A camera gimbal of about 20 g stands on four of these dampers, which keep the propellers' shake (142 Hz in hover) out of the picture. On them it should bounce at 40 Hz or a little less.

Measure from the underside of the fixed lower plate. That plate is 0.9 mm thick with a 2.4 mm hole. The gimbal's plate lies above it, from 4.4 to 5.3 mm, with a 4.3 mm hole on the same axis, in an ear 6.4 mm across.

The damper must hold in both plates without screws or adhesive, also when the aircraft is upside down. It is fitted to the gimbal first. The lower plate is then out of a finger's reach, so think about how it gets in there. It works from 0 to 40 °C. Four million a year.

For 40 Hz with 20 g, the four together may have about 1.2 N/mm, so each gets 0.3 N/mm. A solid plug in the 3.5 mm between the plates would be far stiffer. I make a hollow ball of 30 Shore A silicone, which also stays soft in the cold.

The ball is 5.8 mm across with walls of 0.55 mm. It stands on a waist of only 2 mm, so its thin floor flexes. The gimbal's weight, 0.05 N on each, sinks it by about 0.2 mm.

A groove at each end buttons into its plate. The upper collar is hollow and folds through the 4.3 mm hole. The lower head is 3.2 mm across, tapers to a blunt tip, and snaps through the 2.4 mm hole. The hollow is open at the top, so a blunt pin can reach in and push the head home from above.

The mould splits along the axis, and the soft part is stripped off the pin that forms its hollow.

The model, in FreeCAD:

```python
"""Damper. A hollow ball of 30 Shore A, whose floor flexes: 0.3 N/mm, so the gimbal bounces at 39 Hz, against 142 Hz of the rotors in hover.
Its collar folds into the gimbal's plate; a blunt pin in the hollow then pushes its head through the lower plate."""

import math
import FreeCAD as App
import Part
from FreeCAD import Vector

THIN = 0.9
CARRIER_Z = 39.0
BASE_Z = 43.4
DAMPER_D = 5.8
DAMPER_WALL = 0.55
DAMPER_WAIST = 2.0
DAMPER_NECK = 2.4
DAMPER_COLLAR = 4.3


def outline(points):
    """A closed wire through (x, z, radius) corners, in the XZ plane."""
    spots = [Vector(p[0], 0, p[1]) for p in points]
    corners = []
    for k, (p, spot) in enumerate(zip(points, spots)):
        if p[2:] and p[2]:
            back = (spots[k - 1] - spot).normalize()
            ahead = (spots[(k + 1) % len(spots)] - spot).normalize()
            half = back.getAngle(ahead) / 2
            reach = p[2] / math.tan(half)
            middle = (back + ahead).normalize() * (p[2] * (1 / math.sin(half) - 1))
            corners.append([spot + back * reach, spot + middle, spot + ahead * reach])
        else:
            corners.append([spot])
    edges = []
    for corner, following in zip(corners, corners[1:] + corners[:1]):
        if len(corner) == 3:
            edges.append(Part.Arc(*corner).toShape())
        if (corner[-1] - following[0]).Length > 1e-6:
            edges.append(Part.LineSegment(corner[-1], following[0]).toShape())
    return Part.Wire(edges)


def turned(profile):
    """A (radius, z, corner radius) profile, revolved about the z axis."""
    return Part.Face(outline(profile)).revolve(Vector(0, 0, 0), Vector(0, 0, 1), 360)


def damper_hollow():
    r, high, mouth = DAMPER_D / 2 - DAMPER_WALL, BASE_Z - CARRIER_Z, DAMPER_COLLAR / 2 - DAMPER_WALL
    return [(mouth, high + THIN + 0.7), (mouth, high - DAMPER_WALL), (r, high - DAMPER_WALL, 0.2), (r, 2.15 + DAMPER_WALL, 0.4), (0, 1.93 + DAMPER_WALL)]


r, neck, waist, collar, high = DAMPER_D / 2, DAMPER_NECK / 2, DAMPER_WAIST / 2, DAMPER_COLLAR / 2, BASE_Z - CARRIER_Z
head = [(0, -1.8), (0.5, -1.8), (neck + 0.4, -0.4), (neck + 0.4, 0), (neck, 0), (neck, THIN), (neck + 0.5, THIN), (neck + 0.5, THIN + 0.5), (waist, THIN + 0.6, 0.15)]
ball = [(waist, 2, 0.15), (r, 2.2, 0.9), (r, high, 0.3), (collar, high), (collar, high + THIN), (collar + 0.45, high + THIN), (collar + 0.45, high + THIN + 0.3), (collar + 0.05, high + THIN + 0.7)]
damper = turned(head + ball + damper_hollow())

result = damper
Part.show(result)
```
